- Boils propane at about -12 °C inside a coolant bath, taking 400 W from it at 0 °C, also with the coolant pump off.
- No refrigerant joint may lie in the coolant, which is water or water-glycol.
- Datum: centre of the bath floor's upper face. The bath is 127 × 279 mm inside, with a deck 129.5 mm up. Coolant stands 92 mm deep.
- Both ends leave through 9.7 mm holes in the floor, 20 mm left of centre: inlet 118 mm and outlet 67 mm to the rear.
- They end 98.5 mm below the datum. The outlet takes an 8 mm line and the inlet an 8 mm reducer, each brazed in 9 mm deep.
- A 6 mm probe rises 19 mm from the floor, 98 mm forward of centre.
- Pressure up to 15 bar. At a stop, it should keep 135 mL of liquid from the compressor.
- 400 a year.

One unbroken tube puts every joint below the bath. It is 304 stainless, which stands glycol mix and can be welded into the floor. The size is 9.5 × 0.7 mm: its 8.1 mm bore takes the 8 mm line with a brazing gap, and 15 bar stresses it to 1.5 × 8.1 / (2 × 0.7) = 9 MPa.

About 5 m lies in the bath, giving π × 0.0095 × 5 = 0.15 m². That asks for 400 / (0.15 × 12) = 220 W/m²K, still to be tested with the pump on. With it off, free convection in cold half glycol gives about 300 W/m²K outside the tube, and about 250 once the boiling inside is counted. The 400 W then need 400 / (250 × 12) = 0.13 m², about 4.5 m of tube in the bath. A single row of turns has only 3.1 m there, or 0.09 m², and would take 0.09 × 250 × 12 = 270 W, about a third too little. With a second row inside it, the coil takes 0.15 × 250 × 12 = 450 W. The 50 W to spare allow for turns that chill each other's coolant. That too is to be tested.

The tube is wound into two oblong rows, one inside the other. The outer row has about four and a half turns, 92 × 236 mm between centre lines, and the inner row about four, 64 × 192 mm. Turns at 12 mm pitch leave 2.5 mm between them for coolant, and the rows stand 4.5 mm apart, or more at the front. The outlet's drop clears the inner row by 2.5 mm, and that row passes about 17 mm above the probe. It lifts a given fill of coolant by about 4 mm, for which there is room under the deck. The top turns are covered by about 10 mm. The lowest can hardly go lower, as its 20 mm bend ends 2.5 mm above the floor.

The inlet feeds the outer row's lowest turn. From the top of that row the tube drops between the rows, at the front, to the inner row's lowest turn, and the outlet leaves the inner row's highest. So both rows can hold liquid at a stop. An inner row that fell from the outer one's top to the outlet would drain into the compressor.

Of the immersed tube's 260 mL, the top runs and the outlet's drop hold none. Up to its overflow, the outer row has about 2.6 m in the bath and 0.09 m of the inlet's tail, which hold 140 mL: only 5 mL to spare by itself, with the chiller level. The inner row's lower 1.8 m hold another 90 mL, for what spills over or comes as vapour from the warm compressor and condenses there.

The model, in build123d:

```python
"""Evaporator, in the cabinet's coordinates: the brief's datum is at (0, 233, 428.5), +y is to the rear and +z up."""

from build123d import *

TUBE_D = 9.5
TUBE_WALL = 0.7
COIL_X, COIL_YS, COIL_TOP, COIL_PITCH, COIL_R = 46, (115, 351), 505, 12, 20
INNER_X, INNER_YS = 32, (145, 337)  # a second row of turns, which gives the area for 400 W with the pump off
COIL_DROP = (-INNER_X, 130)  # between the rows, from the top of the outer one to the foot of the inner one
COIL_IN, COIL_OUT, TAIL_Z = (-20, COIL_YS[1]), (-20, 300), 330  # each row is fed at its lowest turn and drawn from its highest, so that it keeps its liquid


def spiral(corners, z, pitch, count):
    """Corner points of an oblong coil that climbs along its long sides."""
    return [(*corners[k % 4], z + k // 2 * pitch / 2) for k in range(count)]


def oblong(x, ys):
    """Corners of a row of turns, from the front left."""
    front, rear = ys
    return [(-x, front), (x, front), (x, rear), (-x, rear)]


# Against the flow: from the outlet down the inner row, up between the rows, and down the outer row to the inlet
EVAPORATOR = [(*COIL_OUT, TAIL_Z), (*COIL_OUT, COIL_TOP),
              *spiral(oblong(INNER_X, INNER_YS), COIL_TOP, -COIL_PITCH, 16),
              (*COIL_DROP, COIL_TOP - 4 * COIL_PITCH), (*COIL_DROP, COIL_TOP),
              *spiral(oblong(COIL_X, COIL_YS), COIL_TOP, -COIL_PITCH, 19)[1:],
              (*COIL_IN, COIL_TOP - 4.5 * COIL_PITCH), (*COIL_IN, TAIL_Z)]
points = EVAPORATOR
d = TUBE_D
wall = TUBE_WALL
radius = COIL_R

with BuildPart() as pipe:
    with BuildLine() as path:
        FilletPolyline(*points, radius=radius)
    with BuildSketch(Plane(points[0], z_dir=Vector(points[1]) - Vector(points[0]))):
        Circle(d / 2)
        Circle(d / 2 - wall, mode=Mode.SUBTRACT)
    sweep(path=path.line)

result = pipe.part
```
